Forty-eight a year are needed of the part that fills the inside of a rounded corner in a ride's floor base. The corner is bent from 60 mm square tube with a centre-line radius of 240 mm, and the part lies on its top face. Taking the crossing of the two straight centre lines as datum, an M16 levelling foot screws in at (240, 240) mm. A pad covering 60 to 380 mm both ways lies on top, held by M10 screws at (135, 135) and (335, 335). A buffer on the pad, 170 mm from one centre line and 320 mm from the other, can press down with 14 kN. Indoor use.

A flat plate does all of this: S355, 10 mm thick, laser cut, then drilled and tapped.

It is 420 mm square, so it reaches 40 mm past the pad. Two edges follow the tubes' centre lines, and the outer corner has the same 240 mm radius. The plate therefore rests on half the tube's width and leaves the other half, 30 mm, as a shelf for the weld.

The buffer stands 106 mm from the foot. If the plate alone carried 14 kN over that distance, it would see 14,000 x 106 / (420 x 10² / 6) = 212 MPa; the pad and the tubes relieve it. Ten millimetres also give the M16 foot a thread of five turns. Both M10 holes are tapped, so no nut has to be held from below.

CAD program (CadQuery, mm):

```python
"""Corner gusset."""

import cadquery as cq

CORNER_RADIUS = 240
GUSSET, GUSSET_THICK = 420, 10
PAD_WINDOW_AT = (240, 240)
PAD_SCREWS = [(135, 135), (335, 335)]
FOOT_THREAD = 16

result = (
    cq.Workplane("XY")
    .box(GUSSET, GUSSET, GUSSET_THICK, centered=False)
    .edges("|Z and <X and <Y")
    .fillet(CORNER_RADIUS)
    .cut(
        cq.Workplane("XY")
        .pushPoints([PAD_WINDOW_AT])
        .circle(FOOT_THREAD / 2)
        .extrude(GUSSET_THICK)
    )
    .cut(
        cq.Workplane("XY")
        .pushPoints(PAD_SCREWS)
        .circle(10 / 2)
        .extrude(GUSSET_THICK)
    )
)
```
